We need the handle that presses tube onto a bender's mandrel and slides along it. The pivot is the origin: x points to the mandrel's axis, 36 mm away, y to the hand; heights start at the link's top, on which it turns.

The mandrel's flanges have radius 17.6 and are 23 high, with angle ticks on top to point at. Tubes of 6.35, 4.76 and 3.18 mm pass at heights 6.5, 13.9 and 19.6, outer sides at x = 17.2, 17.0 and 16.8. They push with 440 N near y = 16 and drag with 265 N.

The link, 6 thick, side at y = 11.5, must stop the part digging into the tube. Pivot: 7.02 shoulder, in a collar 12 across and 4.5 high. Springs, 14 across and 1.9 high squeezed, sit under a head at 14.3. Grip: 150 N at 80 mm. Yearly: 50,000, for damp toolboxes.

The tube slides here under 440 N, so the grooves must not end in an edge. They run straight and curl away over the last 3 mm of a block that ends at y = 20.5. Its face at x = 17.9 passes the flanges with 0.5 mm to spare, and the grooves need to be only 1.1 to 1.5 mm deep.

A square lug hangs 5.6 mm down beside the link and stops the shoe 3 degrees past square, of which 1.3 take up the groove play. Its load is (150 × 80 + 265 × 17 − 440 × 16) / 14 mm = 680 N on 21 mm², or 32 MPa.

Block, lug and T-section grip come out of one die in A380 aluminium, with one slide. The bore is reamed to 7.12 between the collar's socket and the springs' well. Powder coat keeps out the damp, and an index is cast in.

The part in CadQuery (millimetres):

```python
"""Shoe handle. z = 0 is the middle of the web, 6.5 over the link's top."""

from math import copysign, cos, radians, sin, tan
import cadquery as cq

DRAFT, CORE_DRAFT, MARK_DRAFT, EDGE = 1.5, 3, 20, 0.8
BOSS_R, BOSS_H, JAW_H = 10.5, 13, 23
HALF = BOSS_H / 2
TOP = JAW_H - HALF
BORE = 7.12  # reamed, 9/32 inch undersize
GROOVES = [(6.35, 6.5, 15.8), (4.76, 13.9, 16.8), (3.18, 19.6, 17.8)]
GROOVE_PLAY, LIP = 0.4, 0.5
CURL_AT = 7  # where tube leaves the shoe, the grooves curl away about an upright axis at this x
TICK_L = 4.2
TICK_W = 1
TICK_DEPTH = 0.4
WEB_T, WEB_EDGE, RIM_T, GRIP_R = 5, 1.2, 3.2, 250
RIM_ROWS = [(HALF, 0), (5.8, 1), (5.3, 1.2), (4.9, 1.2), (4.5, 1.2), (4.3, 1.2), (4.1, 1.2)]  # half height, crown
SHOE_FACE, SHOE_BACK, SHOE_LEAN, SHOE_END, NOSE_ANGLE = 17.9, 10.2, 6, 20.5, 30
RUN_OUT = 3  # the length over which its grooves curl away, so that no edge meets the tube
SHOE_LEAD = 3  # at its stop the shoe has turned this far past square to the link
INDEX_LAG = 1.1  # behind the point where the tube leaves the mandrel: it allows for the shoe's play and 2 degrees of springback
SHOE_SPLAY, SHOE_RIM_AT, POCKET_Y, POCKET_R = 12, 19, 10, 5
SHOE_GRIP = (5, -19.5)
SHOE_WEB = [(-11.1, 6, 2), (-23.3, 63.5, 230), (-17.5, 108, 1.6), (-11, 101, 5), (-11.8, 62, 200), (-2.8, 24, 15), (14.5, 20.5, 1.6), (14.5, 6, 2)]
SHOE_CORE = (9.4, 6, 10, 5, 25)
PANEL_SPAN, PANEL_IN, PANEL_W, PANEL_DEPTH = (0.16, 0.35, 0.54), 6.7, 4.2, 0.3
LUG_H = 5.6
LINK_L, LINK_W, LINK_T = 36, 23, 6
SOCKET_D = 14
SOCKET_H = 5
HEAD_GAP = 1.3
WELL_D = 14.6
SOFT = (0.35, 0.8)
STACK, SQUEEZE = 3, 0.175  # each disc is squeezed so far even when the coat has worn off the thrust faces
UP = cq.Vector(0, 0, 1)


def polar(r, angle):
    return cq.Vector(r * cos(radians(angle)), r * sin(radians(angle)))


# A section is a function: it takes an inset and returns the wire whose sides are moved inward by that much.


def outline(corners):
    """A section from clockwise corners (x, y, radius)."""
    points = [cq.Vector(x, y) for x, y, _ in corners]
    ways = [(b - a).normalized() for a, b in zip(points, points[1:] + points[:1])]

    def wire(inset):
        bends = []
        for k, (_, _, r) in enumerate(corners):
            u, v = ways[k - 1], ways[k]
            point = points[k] + (u + v).cross(UP) * (inset / (1 + u.dot(v)))
            half = u.getAngle(v) / 2
            if r:
                r += inset if u.cross(v).z > 0 else -inset
            reach = r * tan(half)
            middle = point + (v - u).normalized() * (r / cos(half) - r)
            bends.append((r, point - u * reach, middle, point + v * reach))
        edges = []
        for k, (r, first, middle, last) in enumerate(bends):
            edges.append(cq.Edge.makeLine(bends[k - 1][3], first))
            if r:
                edges.append(cq.Edge.makeThreePointArc(first, middle, last))
        return cq.Wire.assembleEdges(edges)

    return wire


def disc(d):
    """A round section."""
    return lambda inset: cq.Wire.makeCircle(d / 2 - inset, cq.Vector(), UP)


def slot_arc(points, width):
    """The section of a slot along the arc through three points."""
    arc = cq.Edge.makeThreePointArc(*points)
    spots = [arc.positionAt(t) for t in (0, 0.5, 1)]
    ways = [arc.tangentAt(t) for t in (0, 0.5, 1)]

    def wire(inset):
        r = width / 2 - inset
        right = [p + way.cross(UP) * r for p, way in zip(spots, ways)]
        left = [p - way.cross(UP) * r for p, way in zip(spots, ways)]
        return cq.Wire.assembleEdges([
            cq.Edge.makeThreePointArc(*right),
            cq.Edge.makeThreePointArc(right[2], spots[2] + ways[2] * r, left[2]),
            cq.Edge.makeThreePointArc(*left[::-1]),
            cq.Edge.makeThreePointArc(left[0], spots[0] - ways[0] * r, right[0]),
        ])

    return wire


def pad(section, z0, z1, edge=EDGE, lean=DRAFT):
    """A drafted block that narrows from z0 to z1, where its edge is rounded. The section has its full size at z = 0."""
    slope = tan(radians(lean if z1 > z0 else -lean))
    wires = [section(z * slope).translate(cq.Vector(0, 0, z)) for z in (z0, z1)]
    block = cq.Workplane(obj=cq.Solid.makeLoft(wires, True))
    if edge:
        block = block.faces(">Z" if z1 > z0 else "<Z").edges().fillet(edge)
    return block


def roots(body, z):
    """The inside corners where walls stand on the level z."""
    solid = body.solids().val()

    def beside_wall(edge):
        above = edge.positionAt(0.5) + UP * 0.2
        return any(solid.isInside(above + polar(0.1, a)) for a in (0, 120, 240))

    level = body.faces("|Z").filter(lambda face: abs(face.Center().z - z) < 0.01)
    return level.edges().filter(lambda edge: edge.Length() > 2 and beside_wall(edge))


def footing(wall, z, top, plan):
    """The foot of a wall, with its fillet onto the level z, as far as it lies within plan and under top."""
    foot = cq.Workplane().box(80, 80, 1).translate((0, 0, z - 0.5)).union(wall)
    return roots(foot, z).fillet(EDGE).intersect(pad(plan, z - 0.8, top, 0))


def grip_line(start, heading, straight, angle):
    """The outside of a grip: straight, then an arc, to the left if the angle is positive."""
    bend = start + polar(straight, heading)
    r = copysign(GRIP_R, angle)
    centre = bend + polar(r, heading + 90)
    middle, end = [centre - polar(r, heading + 90 + a) for a in (angle / 2, angle)]
    return cq.Wire.assembleEdges([cq.Edge.makeLine(start, bend), cq.Edge.makeThreePointArc(bend, middle, end)])


def rim_sections(line):
    """Upper halves of the crowned rim along a grip's line; the web lies to its right."""
    sections, lean = [], tan(radians(DRAFT))
    for k, (high, crown) in enumerate(RIM_ROWS):
        t = k / (len(RIM_ROWS) - 1)
        foot, shoulder = cq.Vector(), cq.Vector(high * lean + crown, high)
        if crown:
            flank = cq.Edge.makeTangentArc(foot, cq.Vector(lean, 1), shoulder)
        else:
            flank = cq.Edge.makeLine(foot, shoulder)
        rest = cq.Wire.makePolygon([shoulder, cq.Vector(RIM_T - high * lean, high), cq.Vector(RIM_T, 0), foot])
        face = cq.Face.makeFromWires(cq.Wire.assembleEdges([flank, *rest.Edges()]))
        face = face.fillet2D(EDGE, [v for v in face.Vertices() if v.Y > high - 0.01])
        ahead = line.tangentAt(t)
        plane = cq.Plane(line.positionAt(t), ahead.cross(UP), ahead * -1)
        sections.append(face.outerWire().moved(plane.location))
    return sections


def grooved(corners, face_x):
    """The section of the shoe: corners (x, z, radius), with three round grooves in the face at face_x."""
    section = cq.Sketch().face(outline(corners)(0))
    for tube, height, radius in GROOVES:
        section = section.push([(LINK_L - radius, height - HALF)]).circle((tube + GROOVE_PLAY) / 2, mode="s").reset()
    lips = cq.selectors.BoxSelector((face_x - 0.01, 1.5 - HALF, -1), (face_x + 0.01, TOP - 1.5, 1))
    return section.vertices(lips).fillet(LIP).reset()


def tick():
    """A mark sunk into the top of a jaw, from its face at x = 0 inward."""
    mark = lambda inset: cq.Workplane().slot2D(2 * (TICK_L - inset), TICK_W - 2 * inset).val()
    return pad(mark, 0, -TICK_DEPTH, 0, MARK_DRAFT).translate((0, 0, TOP))


def pockets(radius, width, depth, start, end):
    """What is cored out under a boss: the socket for the link's collar, and a curved pocket behind the grooves."""
    pocket = slot_arc([polar(radius, a) for a in (start, (start + end) / 2, end)], width)
    socket = pad(disc(SOCKET_D), -HALF, SOCKET_H - HALF, EDGE, CORE_DRAFT)
    return socket.union(pad(pocket, -HALF, depth - HALF, 0.6, CORE_DRAFT))


def well_z(spring):
    """The level of a handle on which its stack of disc springs stands."""
    return HALF + HEAD_GAP - STACK * (spring[1] - SQUEEZE)


def well(spring):
    """The room for that stack in the top of the boss."""
    return pad(disc(WELL_D), 0, well_z(spring) - HALF, 0, CORE_DRAFT).translate((0, 0, HALF))


def on_nose(x):
    """A point of the shoe's slanted near end, which is tangent to the boss."""
    return x, x * tan(radians(NOSE_ANGLE)) - BOSS_R / cos(radians(NOSE_ANGLE))


def beyond(point, normal):
    """A block that starts at a plane, to trim an end."""
    return cq.Workplane(cq.Plane(point, normal=normal)).rect(40, 40).extrude(20)


def shoe_grip():
    """Boss, rim, web and the web's shallow panel."""
    flank_at, nose_at = 180 + SHOE_SPLAY, 270 + NOSE_ANGLE
    flank = polar(BOSS_R, flank_at)
    line = grip_line(flank + polar(SHOE_RIM_AT, 90 + SHOE_SPLAY), 90 + SHOE_SPLAY, *SHOE_GRIP)
    rim_out = line.positionAt(0) + line.tangentAt(0) * 3
    rim_in, in_shoe = rim_out + polar(RIM_T, SHOE_SPLAY), SHOE_BACK + 4
    # the boss rounds the corner between the flank and the nose
    corner = polar(BOSS_R / cos(radians((nose_at - flank_at) / 2)), (flank_at + nose_at) / 2)
    head = outline([
        (corner.x, corner.y, BOSS_R),
        (rim_out.x, rim_out.y, 0),
        (rim_in.x, rim_in.y, 0),
        (rim_in.x + (rim_in.y - POCKET_Y) * tan(radians(SHOE_SPLAY)), POCKET_Y, POCKET_R),
        (in_shoe, POCKET_Y, 0),
        (*on_nose(in_shoe), 0),
    ])
    panel = slot_arc([line.positionAt(t) + line.tangentAt(t).cross(UP) * PANEL_IN for t in PANEL_SPAN], PANEL_W)

    rim = cq.Workplane(obj=cq.Solid.makeLoft(rim_sections(line)))
    rim = rim.cut(beyond(line.positionAt(0.998), line.tangentAt(1) + UP * 0.1))
    rim = rim.faces(">Y").edges("not <Z").fillet(0.6)

    grip = pad(head, 0, HALF).cut(beyond(line.positionAt(0), line.tangentAt(0)))
    grip = grip.union(rim).union(pad(outline(SHOE_WEB), 0, WEB_T / 2, WEB_EDGE))
    grip = roots(grip, WEB_T / 2).fillet(EDGE)
    grip = grip.mirror("XY", union=True)
    return grip.cut(pad(panel, 0, -PANEL_DEPTH, 0, MARK_DRAFT).translate((0, 0, WEB_T / 2)))


def plan(r, lean=DRAFT):
    """The section of the jaw, whose back may lean more than its ends."""

    def wire(inset):
        back = SHOE_BACK + inset * (tan(radians(lean)) / tan(radians(DRAFT)) - 1)
        back_y = SHOE_END - 0.5 + 0.8 * (25 - back) / (25 - SHOE_BACK)
        return outline([(back, back_y, r), (25, SHOE_END - 0.5, r), (*on_nose(25), r), (*on_nose(back), r)])(inset)

    return wire


block = pad(plan(0, SHOE_LEAN), 0, TOP, 0).edges("not <Z").fillet(1)
block = block.union(pad(plan(1), 0, -HALF))
section = grooved([(CURL_AT + 0.5, TOP, 0), (SHOE_FACE, TOP, EDGE), (SHOE_FACE, -HALF, 0.6), (CURL_AT + 0.5, -HALF, 0)], SHOE_FACE)
strip = lambda y0, y1: outline([(SHOE_BACK - 2, y1, 0), (SHOE_BACK + 3, y1, 0), (SHOE_BACK + 3, y0, 0), (SHOE_BACK - 2, y0, 0)])
on_web = footing(block, WEB_T / 2, HALF - 2, strip(POCKET_Y - 1, SHOE_END - 1))
on_boss = footing(block, HALF, HALF + 2, strip(on_nose(SHOE_BACK + 5)[1], POCKET_Y - 1))
link_edge = lambda x: (LINK_W / 2 - (HALF + LINK_T - EDGE) * tan(radians(DRAFT))) / cos(radians(SHOE_LEAD)) + x * tan(radians(SHOE_LEAD))
lug_x, run_y = (SHOE_BACK, SHOE_FACE - 0.4), SHOE_END - RUN_OUT
lug = outline([*[(x, SHOE_END - 0.4, 1) for x in lug_x], *[(x, link_edge(x), 1) for x in lug_x[::-1]]])

jaw = cq.Workplane("XZ").placeSketch(section).extrude(-run_y)
run_out = cq.Workplane("XZ", origin=(0, run_y, 0)).placeSketch(section).revolve(90, (CURL_AT, 0), (CURL_AT, 1))
# at the nose the grooves follow the pivot, so the shoe swings onto the tube without pinching it
nose = cq.Workplane("XZ").placeSketch(section).revolve(60, (0, 0), (0, -1))

handle = (
    jaw.union(run_out)
    .union(nose)
    .intersect(block)
    .union(shoe_grip())
    .union(on_web)
    .union(on_web.mirror("XY"))
    .union(on_boss)
    .union(pad(lug, EDGE - HALF, -HALF - LUG_H))
    .cut(pockets(*SHOE_CORE))
    .cut(well(SOFT))
    .cut(tick().translate((SHOE_FACE, LINK_L * sin(radians(SHOE_LEAD)) - INDEX_LAG, 0)))  # the index
    .cut(cq.Workplane().circle(BORE / 2).extrude(2 * TOP, both=True))
)

result = handle
```
